- Connects a drone's leg pivot to its ground skid.
- Distances run down the strut from its upper seat. The lower seat is at 397 mm and the skid's axis at 406 mm.
- Slit clamps, made to suit the strut, grip the top 20 mm and the bottom 27 mm.
- A 2 mm pin crosses the strut 13 mm from each end. Both pins run parallel to the skid and keep it from twisting.
- The upper clamp has to work between side plates 26 mm apart.
- On landing the strut leans outward by 20 degrees and takes 45 N straight up from the ground.
- Low mass and price count. 600 a year, for dry outdoor use.

Because the strut leans, 45 × sin 20° = 15 N of the landing force acts across it. At the upper clamp's mouth, 386 mm from the skid, that makes 5.9 N m. A round tube 20 mm across with a 1 mm wall has a section modulus of 270 mm³ and sees 22 MPa. Phenolic laminate breaks at about 110 MPa.

At 20 mm the tube still leaves 3 mm each side for the clamp between the side plates. Round tube suits a slit clamp and needs only a saw cut at 397 mm and two drilled holes.

The holes are 2.1 mm, easy on the pins so that these don't split the wall. They run along the skid, which puts them where landing bends the tube least.

The strut is springy: at 7 GPa the skid moves about 16 mm sideways in a 2 g landing. Carbon-epoxy would cut that to under 2 mm, at a higher price.

The model, in OpenSCAD:

```openscad
// Strut. Its lower seat lies at z = 0 and its upper seat at z = 397; the skid runs along y.

$fn = 96;

CROSS_PIN_CLEAR = 2.1;
CROSS_PIN_INSET = 13;  // from each end of the tube
TUBE_WALL = 1;
STRUT_D = 20;
SKID_DROP = 412;
SOCKET_SEAT = -6;
TEE_SEAT = 9;
STRUT_L = SKID_DROP + SOCKET_SEAT - TEE_SEAT;

STRUT_PINS = [CROSS_PIN_INSET, STRUT_L - CROSS_PIN_INSET];  // they keep the skid parallel to the leg's pivot

eps = 0.01;

module cross_hole(z, diameter) {
    translate([0, 0, z])
        rotate([90, 0, 0])
            cylinder(h = STRUT_D + 2 * eps, d = diameter, center = true);
}

module tube(diameter, length, pins) {
    difference() {
        linear_extrude(height = length)
            difference() {
                circle(d = diameter);
                circle(r = diameter / 2 - TUBE_WALL);
            }
        for (z = pins)
            cross_hole(z, CROSS_PIN_CLEAR);
    }
}

tube(STRUT_D, STRUT_L, STRUT_PINS);
```
